- Keeps the tail of a small air cylinder centred on its pivot pin.
- The pin is 7.96 mm in diameter and spans two cheeks 50.4 mm apart.
- The cylinder's eye is 12 mm wide and sits midway; one spacer goes on each side of it.
- The pin's holes in the cheeks are 8 mm.
- Motion: the eye rocks about 3 degrees each time the wrist turns. It must stay free, with under 0.5 mm of side play in all.
- Side load is slight. No regular oiling.
- 600 a year.

Two spacers and a 12 mm eye share 50.4 mm. At 19 mm each they leave 0.4 mm of play: enough for the eye to rock freely, and inside the 0.5 mm allowed.

The bore is 8.1 mm, a loose fit on the pin, because the pin and not the spacer carries the cylinder. The outside is 12 mm. That leaves a ring over 1.5 mm wide bearing on the cheek around its 8 mm hole, so the spacer cannot slip into it.

Brass C360 runs against the steel pin and the eye without regular oil, and it turns quickly from bar: drill, chamfer one end, part off. It needs no finish.

CAD program (CadQuery, mm):

```python
"""Tail spacer."""

import cadquery as cq

PIN_D = 8


def turned(*corners):
    """Revolves a half section, given as (diameter, z), about z."""
    half = cq.Workplane("XZ").polyline([(d / 2, z) for d, z in corners]).close()
    return half.revolve(360, (0, 0, 0), (0, 1, 0))


outside = 12
inside = PIN_D + 0.1
length = 19

result = turned(
    (inside, 0), (outside, 0), (outside, length - 0.3), (outside - 0.6, length), (inside, length)
)
```
